Each front wheel of our sheet-lifting cart needs a fixed axle standing out from the chassis leg. We build 100 carts with two each, so 200 a year.

Datum is the outer face of the leg plate. The plate is 20 mm thick with a 40.4 mm hole on the wheel's axis; stay within its inner face. The wheel's hub runs from 5 to 80 mm out. It turns on two 6207 bearings (35 x 72 x 17), lying from 8 to 25 and from 51 to 68 mm. A 35 mm DIN 471 circlip must hold the outer one. The hub's cap leaves room out to 82 mm.

The worst wheel load is 10 kN, acting 42.5 mm out. Floors are hard, indoors and in yards.

The axle is a cantilever, so I check it where the 35 mm journal begins, 8 mm out. The moment there is 10,000 x 34.5 = 345 N m, and a 35 mm section of 4,210 mm³ sees 82 MPa. S355 carries that with room for bumps, and it welds well to the leg.

It is turned in one piece. A 40 mm spigot drops into the plate's hole and centres the axle. It is only 15 mm long, which leaves a 5 mm recess behind it for the weld. A 45 mm collar sits against the plate's face and ends at 8 mm, where it is the shoulder for the inner bearing's ring.

The journal runs straight through both bearings. The circlip groove, 33 mm in diameter, starts at 68 mm, against the outer bearing. The end stops at 74 mm, clear of the cap, with a 1 mm chamfer to start the bearings.

The part in build123d (millimetres):

```python
"""Stub axle."""

import math
from build123d import *

WHEEL_W = 75
AXLE_D, AXLE_SPIGOT = 35, 40  # for bearings 6207
WHEEL_BEARING_W = 17
WHEEL_BEARING_AT = (3, 46)
LEG_IN = 325
LEG_OUT = 425
LEG_T = 20
WHEEL_IN = LEG_OUT - WHEEL_W
CIRCLIPS = {8: (0.8, 7.6, 3.2, 1.5), 16: (1, 15.2, 3.7, 2.2), 25: (1.2, 23.9, 4.4, 3), 30: (1.5, 28.6, 5, 3.5), 35: (1.5, 33, 5.6, 3.9), 40: (1.75, 37.5, 6, 4.4)}  # DIN 471: thickness, groove, lug, back
GROOVE_W = {8: 0.9, 16: 1.1, 25: 1.3, 30: 1.6, 35: 1.6, 40: 1.85}


def sin(degrees):
    return math.sin(math.radians(degrees))


def tan(degrees):
    return math.tan(math.radians(degrees))


def outline(corners):
    """A closed outline through (x, y) corners; a third number is the radius of that corner."""
    runs = []
    for a, b, c in zip(corners[-1:] + corners[:-1], corners, corners[1:] + corners[:1]):
        point, radius = Vector(*b[:2]), b[2] if len(b) > 2 else 0
        back, on = (Vector(*a[:2]) - point).normalized(), (Vector(*c[:2]) - point).normalized()
        half = back.get_angle(on) / 2
        runs.append([point + back * (radius / tan(half)), point + (back + on).normalized() * (radius / sin(half) - radius), point + on * (radius / tan(half))] if radius else [point])
    with BuildSketch() as sketch:
        with BuildLine():
            for run, following in zip(runs, runs[1:] + runs[:1]):
                if len(run) == 3:
                    ThreePointArc(*run)
                if (run[-1] - following[0]).length > 1e-6:
                    Line(run[-1], following[0])
        make_face()
    return sketch.sketch


def half_section(corners):
    """The half section of a turned piece, through (diameter, z) corners; a third number is the chamfer of that corner."""
    points, corners = [], [(c[0] / 2, *c[1:]) for c in corners]
    for a, b, c in zip(corners[-1:] + corners[:-1], corners, corners[1:] + corners[:1]):
        point = Vector(*b[:2])
        points += [point + (Vector(*other[:2]) - point).normalized() * b[2] for other in (a, c)] if len(b) > 2 else [point]
    return Plane.XZ * outline([(p.X, p.Y) for p in points])


def groove(shaft, z, way=1):
    """Corners of a circlip groove whose side next to the held piece lies at z, on a shaft that runs toward +z."""
    d, size = CIRCLIPS[round(shaft)][1], GROOVE_W[round(shaft)]
    low, high = sorted((z, z + way * size))
    return [(shaft, low), (d, low), (d, high), (shaft, high)]


shoulder = WHEEL_IN + WHEEL_BEARING_AT[0] - LEG_IN - LEG_T
clip = shoulder + WHEEL_BEARING_AT[1] - WHEEL_BEARING_AT[0] + WHEEL_BEARING_W
with BuildPart() as axle:
    revolve(half_section([(0, -LEG_T + 5), (AXLE_SPIGOT, -LEG_T + 5, 1), (AXLE_SPIGOT, 0), (45, 0), (45, shoulder), (AXLE_D, shoulder), *groove(AXLE_D, clip), (AXLE_D, clip + 6, 1), (0, clip + 6)]), Axis.Z)

result = axle.part
```
